- Sits between the fixed axle of a driven wheel and the robot's chassis plate. It spreads the clamping load and keeps the axle from turning.
- Axle: a shoulder 17.7 mm across is the datum. From it rises an M14 stub with flats 12 mm apart.
- Plate: 4 to 8 mm thick, lying flat on this part, with a slot 12.2 mm wide that runs at least 25 mm from the axle's centre, parallel to the stub's flats.
- Beyond the plate comes a nut with a flange 29.9 mm across.
- Clamping force: about 21 kN. Motor torque: 6 N m, both ways.
- Mopped floors, so damp.
- A service worker fits it blind, over the leads.
- 20,000 a year.

The small shoulder presses with about 250 MPa, too much for a soft chassis plate. A disc 30 mm across and 3 mm thick spreads it. C45, stamped and then hardened, doesn't dent under the shoulder, and zinc flake guards it against damp.

The hole has flats 12.2 mm apart that fit the stub. A lug 11.8 mm wide is bent up into the plate's slot, with its outer face 24 mm from the axis. If the nut's friction gave nothing, the lug would take 6 / 0.0225 = 267 N.

The lug is 12 mm high, so it reaches through even an 8 mm plate. Its inner bend radius is 4.5 mm, and the bend begins outside the disc, within the slot. The plate therefore lies flat. The lug's inner face is 21 mm out, 6 mm clear of the nut's flange.

The model, in FreeCAD:

```python
"""Tab washer. It sits on the stub's flats; z = 0 bears on the axle's shoulder."""

import math

import FreeCAD as App
import Part
from FreeCAD import Vector

STUB_FLATS = 12
WASHER_D, WASHER_T, WASHER_HOLE, WASHER_PLAY, WASHER_BEND = 30, 3, 15, 0.2, 4.5  # hardened: it spreads the shoulder's load over the chassis plate
LUG_W, LUG_AT, LUG_H = 11.8, 24, 12  # lug and bend lie in the plate's slot, which runs 25 or more down from the axle

inner = LUG_AT - WASHER_T
washer = Part.makeCylinder(WASHER_D / 2, WASHER_T)

# Lug: an upright section, with both bend radii about one centre
side = -LUG_W / 2
outer_bend = WASHER_BEND + WASHER_T
bend_x, bend_z = inner - WASHER_BEND, outer_bend
diagonal = math.sqrt(0.5)
outer_arc = Part.Arc(
    Vector(bend_x, side, 0),
    Vector(bend_x + outer_bend * diagonal, side, bend_z - outer_bend * diagonal),
    Vector(LUG_AT, side, bend_z),
)
inner_arc = Part.Arc(
    Vector(inner, side, bend_z),
    Vector(bend_x + WASHER_BEND * diagonal, side, bend_z - WASHER_BEND * diagonal),
    Vector(bend_x, side, WASHER_T),
)
section = Part.Wire([
    Part.makeLine(Vector(0, side, 0), Vector(bend_x, side, 0)),
    outer_arc.toShape(),
    Part.makePolygon([
        Vector(LUG_AT, side, bend_z),
        Vector(LUG_AT, side, LUG_H),
        Vector(inner, side, LUG_H),
        Vector(inner, side, bend_z),
    ]).Edges[0],
    Part.makeLine(Vector(LUG_AT, side, LUG_H), Vector(inner, side, LUG_H)),
    Part.makeLine(Vector(inner, side, LUG_H), Vector(inner, side, bend_z)),
    inner_arc.toShape(),
    Part.makeLine(Vector(bend_x, side, WASHER_T), Vector(0, side, WASHER_T)),
    Part.makeLine(Vector(0, side, WASHER_T), Vector(0, side, 0)),
])
lug = Part.Face(section).extrude(Vector(0, LUG_W, 0))
washer = washer.fuse(lug).removeSplitter()

# Hole with two flats
radius = WASHER_HOLE / 2
flat_y = (STUB_FLATS + WASHER_PLAY) / 2
flat_x = math.sqrt(radius**2 - flat_y**2)
hole = Part.Wire([
    Part.Arc(Vector(flat_x, -flat_y, 0), Vector(radius, 0, 0), Vector(flat_x, flat_y, 0)).toShape(),
    Part.makeLine(Vector(flat_x, flat_y, 0), Vector(-flat_x, flat_y, 0)),
    Part.Arc(Vector(-flat_x, flat_y, 0), Vector(-radius, 0, 0), Vector(-flat_x, -flat_y, 0)).toShape(),
    Part.makeLine(Vector(-flat_x, -flat_y, 0), Vector(flat_x, -flat_y, 0)),
])
washer = washer.cut(Part.Face(hole).extrude(Vector(0, 0, WASHER_T)))

result = washer.removeSplitter()
Part.show(result)
```
